This is the rotating top of an outrunner motor. It joins magnet ring, shaft and propeller. Datum: the motor's mounting face at z = 0, rotor axis z.
- Magnet ring: steel, 64.4 bore, 67 outside, upper edge at z = 22, to be bonded and held true. The magnets in its bore reach in to radius 30.4 and up to z = 19.
- Inside it, the stator's iron reaches z = 19 at radius 30, and its windings z = 21 at radius 29.
- Shaft: 8 mm, pressed in from above. Its 10 mm head rests on the propeller's seat and centres the propeller. Below the bell, a spacer ring on the shaft, 11 mm outside, stands on the upper bearing's inner ring and carries the bell at z = 22.
- Propeller seat: z = 28, hub 30 across, four M3 screws on a 20 circle.
- Load: the propeller pulls up with 82 N; the magnets drive with 2.2 N m; up to 6,300 rpm.
- Air drawn through the windings has to leave at the top.
- Outdoors; 320 a year.

At 6,300 rpm any eccentricity shakes the aircraft. Magnet spigot and shaft hole are therefore turned in one chucking, from 6061.

The spigot is 64.37 mm across and reaches 2.5 mm into the ring, with a wall of 1.7 mm, so it ends 0.5 mm above the magnets and the stator's iron. A shoulder at z = 22 seats the ring and keeps the web 1 mm above the windings.

The propeller's pull goes straight from the hub into the shaft's head, so the web carries mainly torque. At radius 18 that is 2.2 / 0.018 / 6 = 20 N on each of six spokes. They can be 5 mm wide, and the windows between them, from radius 18 to 29, let the air out.

The web thickens from 2.5 mm near the rim to 3.5 mm near the hub. The hub is 6 mm high, which leaves 6 mm to tap for the M3 screws.

The model, in FreeCAD:

```python
"""Motor bell."""

import math
import FreeCAD as App
import Part
from FreeCAD import Vector


def polar(r, degrees):
    return r * math.cos(math.radians(degrees)), r * math.sin(math.radians(degrees))


MOTOR_D, MOTOR_H = 67, 28
SHAFT_D = 8
RING_BORE = 64.4
RING_PLAY = 0.03
BELL_Z = 22
BELL_WINDOWS, WINDOW_R, SPOKE = 6, (18, 29), 5
HUB_D = 30
PROP_SCREWS = [polar(10, 45 + 90 * k) for k in range(4)]  # the usual seat of four M3 on a 20 circle


def holes(d, points, z0, z1):
    return [Part.makeCylinder(d / 2, z1 - z0, Vector(x, y, z0)) for x, y in points]


def spun(profile):
    """A half section (radius, z), revolved about z."""
    points = [Vector(r, 0, z) for r, z in profile]
    face = Part.Face(Part.makePolygon(points + points[:1]))
    return face.revolve(Vector(0, 0, 0), Vector(0, 0, 1), 360)


def spoked(radii, count, spoke, height):
    """The windows between a wheel's spokes."""
    ring = Part.makeCylinder(radii[1], height).cut(Part.makeCylinder(radii[0], height))
    bar = Part.makeBox(30, spoke, height, Vector(radii[0] - 15, -spoke / 2, 0))
    bars = [bar.rotated(Vector(0, 0, 0), Vector(0, 0, 1), 360 / count * k) for k in range(count)]
    windows = []
    for window in ring.cut(bars).Solids:
        upright = [e for e in window.Edges if e.BoundBox.ZLength > height / 2]
        windows.append(window.makeFillet(3.2, upright))
    return windows


SHAFT_R = SHAFT_D / 2
BELL_OUTSIDE = [(RING_BORE / 2 - 0.35, BELL_Z - 2.5), ((RING_BORE - RING_PLAY) / 2, BELL_Z - 2.2), ((RING_BORE - RING_PLAY) / 2, BELL_Z), (MOTOR_D / 2, BELL_Z), (MOTOR_D / 2, BELL_Z + 1.5),
                (MOTOR_D / 2 - 1.5, BELL_Z + 2.5), (HUB_D / 2 + 2, BELL_Z + 3.5), (HUB_D / 2, MOTOR_H)]
BELL_INSIDE = [(RING_BORE / 2 - 1.7, BELL_Z - 2.5), (RING_BORE / 2 - 1.7, BELL_Z), (SHAFT_R, BELL_Z), (SHAFT_R, MOTOR_H - 0.3), (SHAFT_R + 0.3, MOTOR_H)]


def bell_windows():
    return spoked(WINDOW_R, BELL_WINDOWS, SPOKE, MOTOR_H)


bell = spun(BELL_OUTSIDE + BELL_INSIDE[::-1])
bell = bell.cut(bell_windows())
bell = bell.cut(holes(3, PROP_SCREWS, BELL_Z, MOTOR_H))

result = bell.removeSplitter()
Part.show(result)
```
